A pool cleaner's flooded body hangs on its wheel axis and must stay upright. This part supplies the lift, high up under the lid. Sizes are in mm from the middle of the wheel axis: x sideways, y rearward, z up.

- Net lift of at least 3 N, centred at least 45 above the axis.
- Two round towers at x ±40, y 28 locate it. They are 11.6 across at z 58.8 and 12 at z 42. Ribs beside them offer a seat at z 42.
- A plate with its underside at z 58.8 covers the middle, out to x ±46.
- The turbine's housing stands between the towers: x ±30.5, reaching back to y 22 at z 42. Above it, up to the plate, the hose's swivel reaches back to y 24.
- The lid's inside is at x ±113 and z 76, and about 78 from the axis at the rear. Four screw heads hang from it down to z 73.6, at x ±101, y 14 and 38.
- Years under chlorinated water; 30,000 a year; fitted by hand without glue.

Lift has to come from volume, and a sealed hollow box would sink at its first leak. Closed-cell foam, blown in a shut mould, cannot flood.

The free room lies in the lid's two shoulders, so the float is a saddle. Two blocks reach out to x ±111 and from z 42 up to 72.5, and a bridge behind the turbine's housing joins them. In the middle, out to x ±48, it stops at z 58.8, so that the plate there holds it down. Its rear top edge is rounded to follow the lid. That gives about 400 cm³, which displaces 4 N of water, centred about 55 above the axis.

Two pins in the mould form the holes for the towers. The holes are 0.4 mm smaller than the towers, so the foam grips them and needs no fastener.

The part in FreeCAD (millimetres):

```python
"""Float."""

import math

import FreeCAD as App
import Part
from FreeCAD import Vector

DRAFT = 0.6
WELL_D = 7.4
REAR_Y = 84
HOOD_SCREWS = [(-40, 28), (40, 28)]
DECK_Z = 3
CHAMBER_X = 28
FLOAT_X, FLOAT_Z, FLOAT_SQUEEZE = 111, (42, 72.5), 0.4
FLOAT_FRONT, FLOAT_REAR, FLOAT_BRIDGE_Y = -36, 64, 26
RETAINER_Z = 58.8


def tan(angle):
    return math.tan(math.radians(angle))


def rectangle(u0, u1, v0, v1, radius=0):
    return [(u0, v0, radius), (u1, v0, radius), (u1, v1, radius), (u0, v1, radius)]


def outline(corners, z=0):
    """A closed wire at height z through corners (u, v) or (u, v, fillet radius)."""
    points = [Vector(corner[0], corner[1], z) for corner in corners]
    runs = []
    for before, point, after, corner in zip(points[-1:] + points, points, points[1:] + points[:1], corners):
        if len(corner) < 3 or not corner[2]:
            runs.append([point])
            continue
        radius = corner[2]
        into, out = (point - before).normalize(), (after - point).normalize()
        half = into.getAngle(out) / 2
        reach = radius * math.tan(half)
        middle = point + (out - into).normalize() * (radius * (1 / math.cos(half) - 1))
        runs.append([point - into * reach, middle, point + out * reach])
    edges = []
    for run, following in zip(runs, runs[1:] + runs[:1]):
        if len(run) == 3:
            edges.append(Part.Arc(*run).toShape())
        edges.append(Part.LineSegment(run[-1], following[0]).toShape())
    return Part.Wire(edges)


def drafted(u0, u1, v0, v1, z, height, draft=DRAFT, radius=0):
    """A rectangle extruded up from z by height; it narrows on the way by draft, or widens if that is negative."""
    inset = height * tan(draft)
    end_radius = radius - inset if radius else 0
    start = outline(rectangle(u0, u1, v0, v1, radius), z)
    end = outline(rectangle(u0 + inset, u1 - inset, v0 + inset, v1 - inset, end_radius), z + height)
    return Part.makeLoft([start, end], True, True)


def hood_towers(squeeze=0):
    radius, height = (WELL_D + 4.2 - squeeze) / 2, RETAINER_Z - DECK_Z
    return [Part.makeCone(radius + height * tan(DRAFT), radius, height, Vector(x, y, DECK_Z)) for x, y in HOOD_SCREWS]


def make_float():
    """A saddle of closed-cell foam under the lid's shoulders, pushed on to the two towers and kept down by the plate above them."""
    (floor, top), ears_x = FLOAT_Z, HOOD_SCREWS[1][0] + 8
    side = [(FLOAT_FRONT, floor), (FLOAT_REAR, floor), (FLOAT_REAR - 0.3, floor + 3, 3), (36, top, 40), (FLOAT_FRONT + 1, top, 14)]
    profile = Part.Face(outline(side))
    # x runs along y and y along z
    profile.Placement = App.Placement(Vector(-FLOAT_X - 1, 0, 0), App.Rotation(Vector(1, 1, 1), 120))
    saddle = profile.extrude(Vector(2 * (FLOAT_X + 1), 0, 0))
    saddle = saddle.common(drafted(-FLOAT_X, FLOAT_X, -REAR_Y, REAR_Y, floor, top - floor + 1, 1.5))
    saddle = saddle.cut(drafted(-CHAMBER_X - 3, CHAMBER_X + 3, -REAR_Y, FLOAT_BRIDGE_Y, floor, top - floor, -1.5, 3))
    saddle = saddle.cut(drafted(-ears_x, ears_x, -REAR_Y, REAR_Y, RETAINER_Z, top - RETAINER_Z + 1, -1.5))
    for tower in hood_towers(FLOAT_SQUEEZE):
        saddle = saddle.cut(tower)
    return saddle.removeSplitter()


result = make_float()
Part.show(result)
```
